Close the front of a robot's control cabinet. It is opened only to change a filter mat or a unit, a few times a year, and never by the operator.

Datum: the middle of the floor tray's front rim, at its upper edge; x to the right, z up. The lid's rim hangs down to z = 512 in the same plane, and the cabinet is 436 mm wide. The opening is 382 mm wide, from z = 26 to 486. Holes for 4.2 mm tapping screws are at x = ±200 with z = 148 and 364, and at x = ±100 with z = 19 and 493.

A metal part needs its own protective-earth connection: an M6 stud, wired from the right-hand wall at z = 38. Someone may lean on it with 100 N; wiring in the middle stays 50 mm behind. Dust outside. 120 a year.

Opened so seldom, it needs neither hinges nor a lock. A flat panel on eight screws is enough, and a tool is then needed to reach live parts.

It is DC01 sheet, 1.5 mm, laser-cut to 436 x 511 mm. That fills the space between the two rims with 0.5 mm to spare at each. It overlaps the opening by 27 mm at the sides and about 25 mm above and below, which gives dust a long, narrow way in. Edges folded back would hit the frame round the opening, and that frame already backs the panel.

Leaning on the middle with 100 N bends the free area, 382 x 460 mm, by about 3 mm. The wiring is 50 mm away.

The screw holes are 4.8 mm for 4.2 mm screws. A 6 mm hole at x = 48, z = 38 takes a pressed earth stud, level with the wire's start. The panel is coated, but not round the stud.

The model, in build123d:

```python
"""Cabinet door, drawn where it stands in the robot's cell, whose origin is on the floor at the edge of a work table.
The brief's datum lies at x = -988, z = 432 here; the door's outside faces -y."""

from build123d import *

J1_X, BASE_Z = -200, 816  # J1 behind the table's edge; base face above the floor
BOX_BACK = -268
CABINET_X, CABINET_Y, CABINET_Z, CABINET_T = (-1206, -770), (-353, -125), (416, 960), 1.5
ARM = Pos(J1_X, 0, BASE_Z)
UP, DOWN, NEAR, FAR, FRONT, BACK = (0, 0, 1), (0, 0, -1), (0, -1, 0), (0, 1, 0), (1, 0, 0), (-1, 0, 0)
CUT = Mode.SUBTRACT


def facing(way, x=0, y=0, z=0):
    """A place at x, y, z whose own z points that way."""
    return Plane((x, y, z), x_dir=FAR if way in (FRONT, BACK) else FRONT, z_dir=way).location


def lifted(places, by):
    return [p * Pos(0, 0, by) for p in places]


def turned_over(places, by=0):
    return [p * Pos(0, 0, by) * Rot(180, 0, 0) for p in places]


def carried(frame, places):
    return [frame * p for p in places]


def block(x, y, z, r=0, along=Axis.Z):
    """A box between the pairs x, y and z, with its edges along one axis rounded."""
    box = Solid.make_box(x[1] - x[0], y[1] - y[0], z[1] - z[0], Plane((x[0], y[0], z[0])))
    return box.fillet(r, box.edges().filter_by(along) if along else box.edges()) if r else box


def rod(place, d, length):
    return Solid.make_cylinder(d / 2, length, Plane(place))


def punch(places, d, t):
    add([rod(p * Pos(0, 0, -t - 0.1), d, t + 0.2) for p in places], mode=CUT)


CONNECTOR_FACE = facing(BACK, BOX_BACK, 0, 90)
BASE_EARTH = (-11, 10)
CABINET_MID = Vector(sum(CABINET_X) / 2, sum(CABINET_Y) / 2)
BACK_INSIDE = CABINET_Y[1] - CABINET_T
TRAY_RIM = 16
RAIL_W = 42
DOOR_RAILS = [facing(FAR, CABINET_MID.X, CABINET_Y[0], z) * Rot(0, 0, a) for z, a in ((CABINET_Z[0] + RAIL_W / 2, 180), (CABINET_Z[1] - RAIL_W / 2, 0))]  # below and above the door's opening
RAIL_HOLES = [Pos(u, 14, CABINET_T) for u in (-100, 100)]
SIDE_DOOR_SCREWS = [facing(NEAR, x, CABINET_Y[0], z) for x in (CABINET_X[0] + 18, CABINET_X[1] - 18) for z in (580, 796)]
DOOR_SCREWS = SIDE_DOOR_SCREWS + [p for rail in DOOR_RAILS for p in turned_over(carried(rail, RAIL_HOLES), -CABINET_T)]
LID_Z, FLOOR_Z = CABINET_Z[1] + CABINET_T, CABINET_Z[0] - CABINET_T
HALF_TURN = Rot(0, 0, 180)
EARTHS = [  # the sheet and place of each stud; a wire joins each pair, and the last two go to the mains filter and to the connector on the robot's base
    ("Cabinet body", facing(NEAR, -1120, BACK_INSIDE, 930)), ("Cabinet lid", facing(DOWN, -960, -165, LID_Z) * HALF_TURN),
    ("Cabinet body", facing(NEAR, -980, BACK_INSIDE, 440)), ("Cabinet floor", facing(UP, -810, -190, FLOOR_Z) * HALF_TURN),
    ("Cabinet body", facing(BACK, CABINET_X[1] - CABINET_T, -225, 470) * HALF_TURN), ("Cabinet door", facing(FAR, -940, CABINET_Y[0], 470)),
    ("Cabinet body", facing(NEAR, -795, BACK_INSIDE, 520) * HALF_TURN), ("Connector plate", ARM * CONNECTOR_FACE * facing(DOWN, *BASE_EARTH) * Rot(0, 0, -90))]


def punch_earths(piece):
    punch([place for sheet, place in EARTHS if sheet == piece], 6, CABINET_T)


with BuildPart() as door:
    add(block(CABINET_X, (CABINET_Y[0] - CABINET_T, CABINET_Y[0]), (CABINET_Z[0] + TRAY_RIM + 0.5, CABINET_Z[1] - TRAY_RIM - 0.5), 2, Axis.Y))
    punch(lifted(DOOR_SCREWS, CABINET_T), 4.8, CABINET_T)
    punch_earths("Cabinet door")

result = door.part
```
